When a trial truck of 3 kg noses onto a ledge, two guards must let it slide up before the ledge catches the frame's front cross bar. That bar lies 20 to 28 mm behind the nose, with its lower edge 19.7 mm below the main shaft's level; the ground is 63.4 mm below it, and 20 mm must stay clear. Each guard hangs on two 4.7 mm cross shafts in the plane of the nose, at -16 and +8 mm from the same level, in a slot 8.2 mm wide between its neighbours. At +16 mm it also holds a beam that lies in front of it, by a 5 mm friction pin that points forward. In the worst case one guard takes the truck's whole weight, 30 N, at its tip. Build two.

A ledge has to meet a slope, so the guard is a bent beam: upright at the nose, then slanting back and down at 53 degrees from the vertical for 24 mm. Its rounded tip reaches 23 mm behind the nose and down to 29 mm above the ground, under the front of the cross bar.

The upright takes both cross shafts in round 4.9 mm holes. At the top the beam's holes change direction: a round boss carries one that faces forward, for the pin of the front beam. The other holes simply follow the 8 mm pitch.

The section is 7.4 x 7.8 mm. The whole weight at the tip acts 19.2 mm from the hole at the bend, the weakest section: 30 · 19.2 / 47 = 12 MPa. PA12 bears more than three times that, and gives before it cracks. It is sintered lying flat, so the holes come out round and the bend lies along the layers.

The part in FreeCAD (millimetres):

```python
"""Skid. A bent beam of the nose, X up and Y forward. Its leg slants back under the backbone, and its top hole faces forward."""

import math
import FreeCAD as App
import Part
from FreeCAD import Vector

U = 8  # pitch of holes and studs
THICK, WIDE = 7.8, 7.4  # a beam along and across its holes
HOLE, COUNTERBORE, COUNTERBORE_DEPTH = 4.9, 6, 0.8  # a counterbore of 6.2 leaves too thin a rim
LOW = -2 * U
MID = 2 * U
SKID_LEG, SKID_ANGLE = 3 * U, 53


def pin_hole():
    """The system's hole along Z, with a counterbore at each end."""
    seat = THICK / 2 - COUNTERBORE_DEPTH
    half = [(HOLE / 2, seat), (COUNTERBORE / 2, seat), (COUNTERBORE / 2, THICK / 2), (0, THICK / 2)]
    points = [Vector(r, 0, z) for r, z in [(r, -z) for r, z in half[::-1]] + half]
    profile = Part.Face(Part.makePolygon(points + points[:1]))
    return profile.revolve(Vector(0, 0, 0), Vector(0, 0, 1), 360)


def make_bent_beam(foot, bend, top, lean):
    """A beam with round ends along three corners, its leg leaning by that angle from X, with its holes along Z."""
    r = WIDE / 2
    along = Vector(math.cos(lean), math.sin(lean), 0) * r
    side = Vector(-math.sin(lean), math.cos(lean), 0) * r
    x, y = Vector(r, 0, 0), Vector(0, r, 0)
    outer = bend + Vector(-math.sin(lean / 2), math.cos(lean / 2), 0) * r
    inner = bend + Vector(math.tan(lean / 2), -1, 0) * r
    outline = Part.Wire([
        Part.makeLine(foot + side, bend + side),
        Part.Arc(bend + side, outer, bend + y).toShape(),
        Part.makeLine(bend + y, top + y),
        Part.Arc(top + y, top + x, top - y).toShape(),
        Part.makeLine(top - y, inner),
        Part.makeLine(inner, foot - side),
        Part.Arc(foot - side, foot - along, foot + side).toShape(),
    ])
    outline.translate(Vector(0, 0, -THICK / 2))
    beam = Part.Face(outline).extrude(Vector(0, 0, THICK))

    # The top corner has no hole along Z
    spots = []
    for a, b in ((foot, bend), (bend, top)):
        count = round((b - a).Length / U)
        spots += [a + (b - a) * (k / count) for k in range(count)]
    for spot in spots:
        beam = beam.cut(pin_hole().translated(spot))
    return beam


def facing_forward(shape):
    """A shape along Z, turned along Y and moved to the top hole."""
    return shape.rotated(Vector(0, 0, 0), Vector(1, 0, 0), 90).translated(Vector(MID, 0, 0))


lean = math.radians(SKID_ANGLE)
skid = make_bent_beam(
    Vector(LOW - SKID_LEG * math.cos(lean), -SKID_LEG * math.sin(lean), 0),
    Vector(LOW, 0, 0),
    Vector(MID, 0, 0),
    lean,
)
head = Part.makeCylinder(WIDE / 2, THICK, Vector(0, 0, -THICK / 2))
skid = skid.fuse(facing_forward(head)).removeSplitter()
skid = skid.cut(facing_forward(pin_hole()))

result = skid
Part.show(result)
```
